Ten clamps a year, to hang a soft hand in a glass dish and keep it level. Datum: the axis of the upright post below, z = 0 at its shoulder, y toward the hand.

The post is 10 mm round, with two flats 8 mm apart, square to x, on its top 22.3 mm. Its key, 5.88 x 7.88 mm with R1.5 corners and the long side along y, rises 4 mm; an M4 x 8 screw with a 10 mm collar comes from above.

The glass rim's top is at z = -1. Its wall spans y = -11 to -17 there and leans 5°, coming nearer the post lower down; its edges are R2.5. A rubber liner 1 mm thick, 14 mm down the wall, parts steel from glass on the post's side and on top. A nylon M5 x 16 thumb screw bears on the outside.

The screw normally presses with 200 N, but strong fingers reach 600 N. The hand rocks the clamp with 0.25 N m. One gloved hand must lift everything by this part, out of hot water.

The clamp sets the hand's level, so the inner jaw's face leans 5° like the wall. That face and the post's seat are milled from one zero. The side outline is laser-cut first from 12 mm plate of stainless 304.

The jaws reach 19 mm down, past the liner, and their feet flare to lead them over the rim. The M5 thread stands square to the glass, opposite the liner's middle. At 200 N, half the liner's length gives 200 x 7 = 1.4 N m against the 0.25 N m of rocking.

The back is 6 mm thick and narrows to 10 mm over the glass. At 600 N it sees 600 x 13.6/60 + 10 = about 145 MPa, below yield.

A milled window of 6 x 8 mm takes the post's key, which ends 2 mm below the top, clear of the screw's collar. There is a blind slot 2 mm deep in the top. The grip is a 4 mm thick tab, 30 mm high, upright on the outer jaw, so a hand pressing down on it has only a short lever.

CAD program (CadQuery, mm):

```python
"""Hook. Straddles the rim; the thumb screw in its outer jaw draws the lined inner jaw against the glass."""

import math
import cadquery as cq

DISH_L = 350
DISH_H = 60
DISH_WALL = 6
DISH_DRAFT = 5
RIM_R = 2.5
STRIP_W, HOLE = 10, 4.5
POST_XY = (3, -158)
HOOK_W, HOOK_T, HOOK_DEPTH = 12, 6, 19  # across its jaws
HOOK_TIP = 0.5  # centre of its round end
HOOK_SIDE = [(STRIP_W, -1.5), (HOOK_W, -4.5), (HOOK_W, -11), (STRIP_W, -14), (STRIP_W, -16), (HOOK_W, -19)]  # (width, y) at the corners of its plan
HOOK_BLEND, HOOK_INSIDE_R, HOOK_EDGE_R = 6, 3, 1.5  # radii in its plan, and inside and outside in its side
HOOK_SLOT_END, HOOK_SLOT_DEPTH = -9.5, 2  # the slot is blind, since the inner jaw stands under it
INNER_JAW_AT, OUTER_JAW_AT, HOOK_BACK = -5.5, -20, -29  # y of the inner jaw's front, and of the outer jaw's two faces
RUNOUT_FROM, RUNOUT_RISE = -2.8, 1  # the post's seat runs out before the inner jaw
MOUTH_H, MOUTH_W = 1, 0.6  # the jaws' feet flare, to lead them over the glass
TAB_T, TAB_H = 4, 30  # the grip stands upright on the outer jaw, so that a hand which comes down on it has only a short lever
LINER_T = 1
LINER_L = 14
LINER_TURN = 90 - DISH_DRAFT
THUMB_D = 5
THUMB_L = 16
KEY_W = 6
KEY_L = 8
KEY_R = 1.5


def jaw_frame():
    """On the hook's inner jaw, where its face starts to turn over the rim: y up the dish's wall, z through the glass."""
    rim = DISH_WALL - DISH_L / 2 - RIM_R * math.tan(math.radians(LINER_TURN / 2)) - POST_XY[1]
    turn = cq.Location((0, 0, 0), (1, 0, 0), 90 + DISH_DRAFT)
    return cq.Location((0, rim, -RIM_R - LINER_T)) * turn * cq.Location((0, 0, -RIM_R - LINER_T))


def thumb_place():
    """The thumb screw stands square to the wall, with its tip on the glass."""
    return jaw_frame() * cq.Location((0, -LINER_L / 2, LINER_T + DISH_WALL * math.cos(math.radians(DISH_DRAFT)) + THUMB_L))


def throat():
    """The room between the hook's jaws. The inner jaw leans like the wall, and so sets the post plumb and the hand level."""
    (_, start_y, start_z), knee = jaw_frame().toTuple()[0], MOUTH_H - HOOK_DEPTH
    top, foot = (start_y + (start_z - z) * math.tan(math.radians(DISH_DRAFT)) for z in (0, knee))
    out, low = MOUTH_W * HOOK_T / MOUTH_H, knee - HOOK_T
    return (
        cq.Workplane("YZ")
        .polyline([(top, 0), (OUTER_JAW_AT, 0), (OUTER_JAW_AT, knee), (OUTER_JAW_AT - out, low), (foot + out, low), (foot, knee)])
        .close()
        .extrude(HOOK_W, both=True)
        .edges("|X and (not >Z) and (not <Z)")
        .fillet(HOOK_EDGE_R)
        .edges(cq.selectors.NearestToPointSelector((0, top, 0)))
        .fillet(RIM_R + LINER_T)
        .edges(cq.selectors.NearestToPointSelector((0, OUTER_JAW_AT, 0)))
        .fillet(HOOK_INSIDE_R)
    )


def hook_side():
    """The hook as seen from the side."""
    front, tab = HOOK_TIP + HOOK_W / 2, HOOK_BACK + TAB_T
    return (
        cq.Workplane("YZ")
        .polyline([
            (front, HOOK_T), (tab, HOOK_T), (tab, HOOK_T + TAB_H), (HOOK_BACK, HOOK_T + TAB_H), (HOOK_BACK, -HOOK_DEPTH),
            (INNER_JAW_AT, -HOOK_DEPTH), (INNER_JAW_AT, RUNOUT_RISE), (RUNOUT_FROM, 0), (front, 0),
        ])
        .close()
        .extrude(HOOK_W, both=True)
        .edges("|X and (>Z or (<Z and <Y))")
        .fillet(HOOK_EDGE_R)
        .edges(cq.selectors.NearestToPointSelector((0, tab, HOOK_T)))
        .fillet(HOOK_INSIDE_R)
        .cut(throat())
    )


def hook_plan():
    """Seen from above it is a strip with a round end, which swells at the jaws."""
    right = [(STRIP_W / 2, HOOK_TIP), *((width / 2, y) for width, y in HOOK_SIDE), (HOOK_W / 2, HOOK_BACK)]
    left = [(-x, y) for x, y in reversed(right)]
    corners = cq.selectors.BoxSelector((-HOOK_W, HOOK_SIDE[-1][1] - 0.5, -1), (HOOK_W, HOOK_SIDE[0][1] + 0.5, 1))
    return (
        cq.Workplane("XY")
        .polyline(right + left)
        .threePointArc((0, HOOK_TIP + STRIP_W / 2), right[0])
        .close()
        .extrude(DISH_H, both=True)
        .edges(corners)
        .fillet(HOOK_BLEND)
    )


window = cq.Workplane("XY").rect(KEY_W, KEY_L).extrude(HOOK_T, both=True).edges("|Z").fillet(KEY_R)
slot = (
    cq.Workplane("XY", origin=(0, HOOK_SLOT_END / 2, HOOK_T - HOOK_SLOT_DEPTH))
    .slot2D(HOLE - HOOK_SLOT_END, HOLE, 90)
    .extrude(HOOK_SLOT_DEPTH)
)
thumb_hole = cq.Workplane(cq.Plane(thumb_place())).circle(THUMB_D / 2).extrude(-THUMB_L)

result = hook_side().intersect(hook_plan()).cut(window).cut(slot).cut(thumb_hole)
```
